- Job: the white right-hand skin of a delivery robot's body. It must come off for repair and feel firm under a hand.
- Datum: on the ground under the middle; x forward, y left, z up.
- Outer form: given. Half width 222 mm at z 204, 218 at 396, 197 at 588 and 166 at 782.
- Edges: lower rim z 208; top seam falls 9° rearward; front panel from y −150, rear panel from y −115.
- Front panel: a tongue 1.6 mm thick reaches 5.4 mm under this part.
- Top cover: a lip 3 mm high, 1.3 mm thick at the root and 1.1 mm at its edge, enters from above.
- Frame: M4 posts end at y −200, at (x, z) −70, 236; −22, 368; 50, 489. Ball studs with 3.5 mm tapping shanks, 9 mm long, seat at y −162 at −39, 678 and 134, 690, and at y −198 at 140, 230.
- A stuck-on black band hides the screws; a 12 mm light bar in it is lit from inside.
- 1,000 a year.

The skin curves both ways and needs bosses, wells and hooks inside. Injection moulding forms them all in one piece; a thermoformed sheet would need them glued on. The mould opens sideways.

- **Material:** white ABS, 3 mm thick.
- **Screws:** three wells bring the heads down to the posts, under the band. A groove 0.7 mm deep locates the band.
- **Studs:** three bosses take ball studs at the top and the lower front corner, where a screw would show.
- **Front seam:** four notched gussets grip the panel's tongue from behind, so the edges stay level between fixings.
- **Top:** a rebate takes the cover's lip.
- **Firmness:** four level ribs, 8 mm high and about 110 mm apart. They make the wall about 2.7 times as stiff along their length for 4 % more section. At about 1.7 mm thick at the root, just over half the wall, they are unlikely to show as sink marks.
- **Light:** a 7 mm slot lies behind the light bar, and leaves a margin on each side to stick it to.

The model, in CadQuery:

```python
"""Right shell."""

import math
import cadquery as cq

WALL = 3
THIN_WALL = 2.5
SEAM = 0.6
CORNER_R, SMALL_CORNER_R = 1.25, 1  # inside corners where moulded walls meet; beside screw heads
TOP_Z, TOP_TILT = 782, 9  # the seam under the top cover falls toward the rear
BODY_Z = 208  # lower rim of the white shells
BODY_ROWS = [  # height, tilt, section
    (204, 0, (-231, 237, 222, 2.9, 3.1)),
    (300, 0, (-229, 232, 223, 2.8, 3.9)),
    (396, 1, (-220, 221, 218, 2.8, 4.6)),
    (492, 2.5, (-204, 210, 209, 2.8, 5.2)),
    (588, 4.5, (-183, 201, 197, 2.8, 5.7)),
    (685, 6.7, (-158, 194, 182, 2.8, 6.1)),
    (TOP_Z, TOP_TILT, (-132, 188, 166, 2.8, 6.5)),
]
FRONT_SEAM, REAR_SEAM = 150, 115  # half widths of the front and rear panels
BAND_UPPER = [(-94, 200), (-76, 265), (-53, 332), (-26, 394), (7, 455), (49, 516), (99, 571), (145, 613), (178, 642), (215, 685)]
BAND_LOWER = [(-65, 200), (-40, 284), (-16, 347), (14, 406), (51, 462), (103, 523), (148, 565), (180, 589), (215, 611)]
BAND_GROOVE = 0.7
BAR_ARC, BAR_W = [(91, 534), (128, 571), (160, 599)], 12  # the light bar in the band
SIDE_SCREWS = [(-70, 236), (-22, 368), (50, 489)]  # under the band
SHELL_STUDS, CORNER_STUD = [(-39, 678), (134, 690)], (140, 230)  # ball studs hold the top and the lower front corner of each side shell
STUD_REACH = 22
TONGUE_T = 1.6
TONGUE_L = 6
LAP_PLAY = 0.2
LIP_T, LIP_H = 1.4, 3  # nominal size of the top cover's lip, which enters a rebate in the shell
RIB_T, RIB_H, RIB_DRAFT, RIB_LEVELS, FORK_LEVELS = 1.4, 8, 0.6, (300, 420, 515, 630), (260, 380, 540, 660)  # inside the side shells
WELL_D, WELL_L, WELL_TAPER, BOSS_D, PILOT_D = 10, 72, 3, 7, 2.8  # screw wells for M4 and bosses for the ball studs' 3.5 mm tapping shanks
CLEAR = {3: 3.4, 4: 4.5, 5: 5.5, 6: 6.6, 10: 10.5}
WINDOW_W = 268
FRAME_Y = 140
SHELL_STANDOFF = 60
STUD_TAB_Y = 176
X, Y = cq.Vector(1, 0, 0), cq.Vector(0, 1, 0)


def tan(degrees):
    return math.tan(math.radians(degrees))


def polar(radius, degrees):
    return radius * math.cos(math.radians(degrees)), radius * math.sin(math.radians(degrees))


def level(z, tilt=0):
    """A plane at height z that rises toward the front."""
    c, s = polar(1, tilt)
    return cq.Plane((0, 0, z), (c, 0, s), (-s, 0, c))


def along(y):
    """The upright plane at y, drawn in (x, z); it faces -y."""
    return cq.Workplane("XZ", origin=(0, y, 0))


TOP = level(TOP_Z, TOP_TILT)


def block(plane, centre, length, width, radius, height, flare):
    """A block with round corners that stands on a plane and widens by the angle flare on its way."""
    grow = abs(height) * tan(flare)
    ends = [
        cq.Sketch()
        .rect(length + 2 * more, width + 2 * more)
        .vertices()
        .fillet(radius + more)
        .moved(cq.Location(cq.Vector(centre[0], centre[1], lift)))
        for lift, more in ((0, 0), (height, grow))
    ]
    return plane.placeSketch(*ends).loft(ruled=True)


def cones(seats, diameter, height, flare, lift=0):
    """Round bosses or wells that widen from each seat along y."""
    return cq.Workplane(obj=cq.Compound.makeCompound([
        cq.Solid.makeCone(diameter / 2, diameter / 2 + height * tan(flare), height, cq.Vector(x, y + lift, z), Y)
        for x, y, z in seats
    ]))


def screw_wells(shell, seats, within):
    """Sinks a well for a screw head from the skin down to each seat."""
    shell = shell.union(cones(seats, WELL_D + 2 * THIN_WALL - 0.4, WELL_L, WELL_TAPER).intersect(within))
    roots = []  # where the wells meet the inside of the wall
    for x, y, z in seats:
        around = cq.selectors.BoxSelector((x - 12, y + 2, z - 12), (x + 12, y + 35, z + 12), boundingbox=True)
        roots += shell.edges(around).vals()
    shell = shell.newObject(roots).fillet(CORNER_R)
    wells = cones(seats, WELL_D, WELL_L, WELL_TAPER, WALL).faces("<Y").edges().fillet(SMALL_CORNER_R)
    holes = (
        along(seats[0][1])
        .pushPoints([(x, z) for x, _, z in seats])
        .circle(CLEAR[4] / 2 + 0.25)
        .extrude(1.5 * WALL, both=True)
    )
    return shell.cut(wells).cut(holes)


def outline(rear, front, half, full_rear, full_front, inset=0, start=180):
    """One section of the skin, or the line that runs inset inside it; the spline closes at the bearing start."""
    middle, length, points, count = (rear + front) / 2, (front - rear) / 2, [], 40
    for k in range(count):
        c, s = polar(1, start + 360 * k / count)
        full = full_front if c > 0 else full_rear
        reach = (abs(c) ** full + abs(s) ** full) ** (-1 / full)
        normal = cq.Vector(math.copysign(abs(c) ** (full - 1), c) / length, math.copysign(abs(s) ** (full - 1), s) / half, 0).normalized()
        points.append(cq.Vector(middle + length * reach * c, half * reach * s, 0) - normal * inset)
    return cq.Wire.assembleEdges([cq.Edge.makeSpline(points, periodic=True, parameters=list(range(count + 1)))])


def body(inset=0):
    rows = [outline(*section, inset, -90).moved(cq.Location(level(z, tilt))) for z, tilt, section in BODY_ROWS]
    return cq.Workplane(obj=cq.Solid.makeLoft(rows))


def side_zone(shift):
    """All that lies to the left of the seams of the front and rear panels."""
    return (
        cq.Workplane("XY")
        .polyline([(-400, REAR_SEAM + shift), (0, REAR_SEAM + shift), (60, FRONT_SEAM + shift), (400, FRONT_SEAM + shift), (400, 400), (-400, 400)])
        .close()
        .extrude(1000)
    )


def rim_plug(inset, top, bottom, taper):
    """Fills the top of the body to within inset of the skin at the seam, and narrows downward by the angle taper."""
    rims = [outline(*BODY_ROWS[-1][2], inset - w * tan(taper)).moved(cq.Location(level(w))) for w in (bottom, top)]
    return cq.Workplane(obj=cq.Solid.makeLoft(rims, True).moved(cq.Location(TOP)))


def body_wall():
    return (
        body()
        .cut(cq.Workplane(level(BODY_Z)).rect(1000, 1000).extrude(-50))
        .cut(cq.Workplane(TOP).workplane(offset=-SEAM).rect(1000, 1000).extrude(50))
        .cut(body(WALL))
        .cut(rim_plug(WALL - LIP_T - LAP_PLAY, 0, -LIP_H - SEAM, 4))  # rebate for the top cover's lip
    )


def meets(skin, start, way):
    """Where a line from inside leaves a skin."""
    line = cq.Edge.makeLine(cq.Vector(*start), cq.Vector(*start) + way * 500)
    return max((vertex.Center() for vertex in line.intersect(skin.val()).Vertices()), key=way.dot)


INSIDE = body(WALL - 1)  # ribs, wells and bosses end within the wall


def shell_fork(z):
    """A notched gusset at the front edge of the left shell, which takes the front panel's tongue from behind."""
    tip = meets(body(WALL + TONGUE_T + 3 * LAP_PLAY), (0, FRONT_SEAM + TONGUE_L, z), X).x
    gusset = block(along(FRONT_SEAM + 1), (tip, z), 12, RIB_T, 0.5, -45, RIB_DRAFT)
    notch = block(along(FRONT_SEAM + TONGUE_L + 0.5), (tip + 6, z), 12, 6, 1, TONGUE_L, 10)
    return gusset.intersect(INSIDE).cut(notch)


def shell_rib(z):
    """A level rib along the inside of the left shell."""
    count, sections = 12, []
    rear, front = (meets(INSIDE, (0, seam + 25, z), way).x for seam, way in ((REAR_SEAM, X * -1), (FRONT_SEAM, X)))
    root_half, tip_half = RIB_T / 2 + RIB_H * tan(1), RIB_T / 2
    for k in range(count + 1):
        root = meets(INSIDE, ((rear + front) / 2 - polar((front - rear) / 2, 15 + 150 * k / count)[0], 0, z), Y)
        tip_y = root.y - RIB_H - 1
        corners = [(root.y, z + root_half), (tip_y, z + tip_half), (tip_y, z - tip_half), (root.y, z - root_half)]
        sections.append(cq.Wire.makePolygon([cq.Vector(root.x, y, h) for y, h in corners], close=True))
    return cq.Workplane(obj=cq.Solid.makeLoft(sections))


def band_zone(play, start):
    """The band's outline as seen from the side, from start outward."""
    upper, lower = [(x - play, z + play) for x, z in BAND_UPPER], [(x + play, z - play) for x, z in BAND_LOWER]
    return (
        along(start)
        .spline(upper)
        .lineTo(*lower[-1])
        .moveTo(*upper[0])
        .lineTo(*lower[0])
        .spline(lower)
        .wire()
        .extrude(-120)
    )


def bar_zone(width, short=0):
    arc = cq.Edge.makeThreePointArc(*[cq.Vector(x, z, 0) for x, z in BAR_ARC])
    spots = [(arc.positionAt(t), arc.tangentAt(t) * (width / 2)) for t in (short, 0.5, 1 - short)]
    upper = [(p.x - t.y, p.y + t.x) for p, t in spots]
    lower = [(p.x + t.y, p.y - t.x) for p, t in spots]
    (first, back), _, (last, ahead) = spots
    return (
        along(FRONT_SEAM)
        .moveTo(*upper[0])
        .threePointArc(upper[1], upper[2])
        .threePointArc((last.x + ahead.x, last.y + ahead.y), lower[2])
        .threePointArc(lower[1], lower[0])
        .threePointArc((first.x - back.x, first.y - back.y), upper[0])
        .close()
        .extrude(-90)
    )


def band_groove():
    return band_zone(0.4, WINDOW_W / 2 - 4).cut(body(BAND_GROOVE))


SIDE_SEATS = [(x, FRAME_Y + SHELL_STANDOFF, z) for x, z in SIDE_SCREWS]
STUD_SEATS = [(x, y + STUD_REACH, z) for y, studs in ((FRAME_Y, SHELL_STUDS), (STUD_TAB_Y, [CORNER_STUD])) for x, z in studs]


def make_left_shell():
    shell = body_wall().intersect(side_zone(SEAM / 2)).cut(band_groove())
    shell = screw_wells(shell, SIDE_SEATS, INSIDE)
    shell = shell.union(cones(STUD_SEATS, BOSS_D, 30, 0.6).intersect(INSIDE))
    shell = shell.cut(cones(STUD_SEATS, PILOT_D, 20, -0.5).intersect(body(WALL + 0.2)))
    shell = shell.cut(bar_zone(BAR_W - 5, 0.04))
    for wall in [shell_rib(z) for z in RIB_LEVELS] + [shell_fork(z) for z in FORK_LEVELS]:
        shell = shell.union(wall)
    return shell


piece = make_left_shell()

result = piece.mirror("XZ")
```
